A gripper's tube lies in two blocks on the deck of an underwater vehicle. This is the upper half of each clamp; it comes off to release the gripper.
- Datum: the tube's axis. The tube is anodised aluminium with a seat of 50.0 mm.
- The lower block is 96 mm wide and 22 mm long along the tube. Its top face is 0.5 mm below the axis, with M6 threads 38 mm to each side.
- An instrument swings close above, so height counts.
- Load: up to 1.1 kN away from the block. The tube must neither turn nor slide.
- Sea water.
- 24 a year.

The clamp must pinch the tube before its halves meet. I bore it 49.96 mm for the 50.0 mm seat and stop its underside 0.5 mm above the axis. With the block's own 0.5 mm that leaves a 1 mm gap, so the screws' pull goes into the tube.

It is milled from 6061-T6 plate and anodised black, like metal against like metal in sea water. It is 96 mm wide and 22 mm long to match the block.

The flanks slope at 45° to a rounded crown about 40 mm above the axis, which leaves 15 mm of metal over the tube and little height at the sides. The M6 heads sink into 11 mm counterbores and bear on 5.5 mm of metal. Each screw carries about 560 N of the load, small for an M6.

The model, in CadQuery:

```python
"""Arm block cap."""

from math import radians, sin, tan
import cadquery as cq

CLEAR = {2.5: 2.9, 3: 3.4, 4: 4.5, 5: 5.5, 6: 6.6, 8: 9}
BLOCK_W = 96
BLOCK_T = 22
BLOCK_BOLT_X = 38
BLOCK_CROWN = 40
BLOCK_GAP = 0.5
BLOCK_SEAT = 6
ARM_SEAT_D = 50
BLOCK_PINCH = 0.04

# The 45 degree flanks meet at the peak, which is rounded off
peak = BLOCK_CROWN + 16
crown_r = BLOCK_CROWN - 2
tangent = crown_r * sin(radians(45))
crown_top = peak - crown_r * (1 / sin(radians(45)) - 1)

cap = (
    cq.Workplane("XY")
    .moveTo(-BLOCK_W / 2, BLOCK_GAP)
    .lineTo(BLOCK_W / 2, BLOCK_GAP)
    .lineTo(BLOCK_W / 2, BLOCK_SEAT + 2)
    .lineTo(tangent, peak - tangent)
    .threePointArc((0, crown_top), (-tangent, peak - tangent))
    .lineTo(-BLOCK_W / 2, BLOCK_SEAT + 2)
    .close()
    .extrude(BLOCK_T / 2, both=True)
)

# Arm seat
cap = cap.cut(
    cq.Workplane("XY").circle((ARM_SEAT_D - BLOCK_PINCH) / 2).extrude(BLOCK_T, both=True)
)

# Bolt holes, with flat seats for the heads
cap = (
    cap.copyWorkplane(cq.Workplane("ZX", origin=(0, BLOCK_CROWN - 10, 0)))
    .pushPoints([(0, -BLOCK_BOLT_X), (0, BLOCK_BOLT_X)])
    .cboreHole(CLEAR[6], 11, BLOCK_CROWN - 10 - BLOCK_SEAT)
)

result = cap
```
